- A drone's battery slides in blind, and this part must centre its nose before the plug meets the socket.
- Datum: rear face of the dock plate, on the socket's axis.
- Nose: 30 × 30 mm at its tip, widening 1° a side backward, 18 mm long. Behind it the battery's case is far wider.
- Plug: stands 8 mm ahead of the nose. The socket's face lies 1.5 mm beyond the datum, level with the nose when home.
- The nose may arrive 4 mm off to any side, pushed by hand with up to 60 N.
- Two M3 screws, 50 mm apart across the axis, reach through the plate into the socket.
- Yearly need: 2,500.

The case's shoulder stops 16.5 mm from the plate, so the funnel can be 16 mm deep. I split that in two. In the outer 8 mm the ribs close from 39 mm apart to 30.6, which gathers a nose 4 mm off centre. In the inner 8 mm they run nearly straight, with 0.15 to 0.3 mm of play on each side of the nose's tip. When the nose reaches the straight part, the plug's tip is just at the plate, still 1.5 mm short of the socket.

Acetal slides well and wears slowly, and a moulding gives the ribs without further work. Eight thin ribs touch the nose, two on each side, inside a wall about 1.3 mm thick at its foot. A solid funnel would sink and warp. Wall and ribs draw away from the flat sole; only the ears' edges and the screw holes are straight, and at 1.5 mm deep they still leave the mould easily. Two flat ears, 1.5 mm thick, take the screws outside the wall.

The part in CadQuery (millimetres):

```python
"""Dock guide. Its ribs gather the battery's nose from 4 aside, and have centred it before the plug meets the socket."""

import cadquery as cq

M3_CLEAR = 3.4
BATT_NOSE_W = 30
GUIDE_W, GUIDE_L, GUIDE_LEAD, GUIDE_EAR = 42.6, 16, 8, 1.5  # funnel for the battery's nose
SOCKET_PITCH = 50


def prism(w, r, height, draft):
    """A rounded square raised from the XY plane, narrowing by the draft angle."""
    return cq.Workplane("XY").sketch().rect(w, w).vertices().fillet(r).finalize().extrude(height, taper=draft)


SIDES = (1, -1)

nose, wall = BATT_NOSE_W / 2, GUIDE_W / 2 - 0.9
rib = [(nose + 0.15, 0), (nose + 0.3, GUIDE_L - GUIDE_LEAD), (wall - 0.8, GUIDE_L)]


def skin(s):
    """One rib on the +X wall, lofted through its sections."""
    sections = cq.Workplane("XY")
    for x, z in rib:
        sections = (
            sections.copyWorkplane(cq.Workplane("XY", origin=(0, 0, z)))
            .moveTo((wall + x) / 2, s * 8)
            .rect(wall - x, 1.4 - z / 40)
        )
    return sections.loft(ruled=True)


ears = (
    cq.Workplane("XY")
    .box(10, SOCKET_PITCH + 9, GUIDE_EAR, centered=(True, True, False))
    .edges("|Z")
    .fillet(4)
    .faces(">Z")
    .workplane(origin=(0, 0, GUIDE_EAR))
    .rarray(1, SOCKET_PITCH, 1, 2)
    .hole(M3_CLEAR)
)

guide = (
    prism(GUIDE_W, 10, GUIDE_L, 0.6)
    .union(ears)
    .cut(prism(GUIDE_W - 2 * 1.35, 10 - 1.35, GUIDE_L, -0.6))
)
for angle in (0, 90, 180, 270):
    for s in SIDES:
        guide = guide.union(skin(s).rotate((0, 0, 0), (0, 0, 1), angle))

result = guide
```
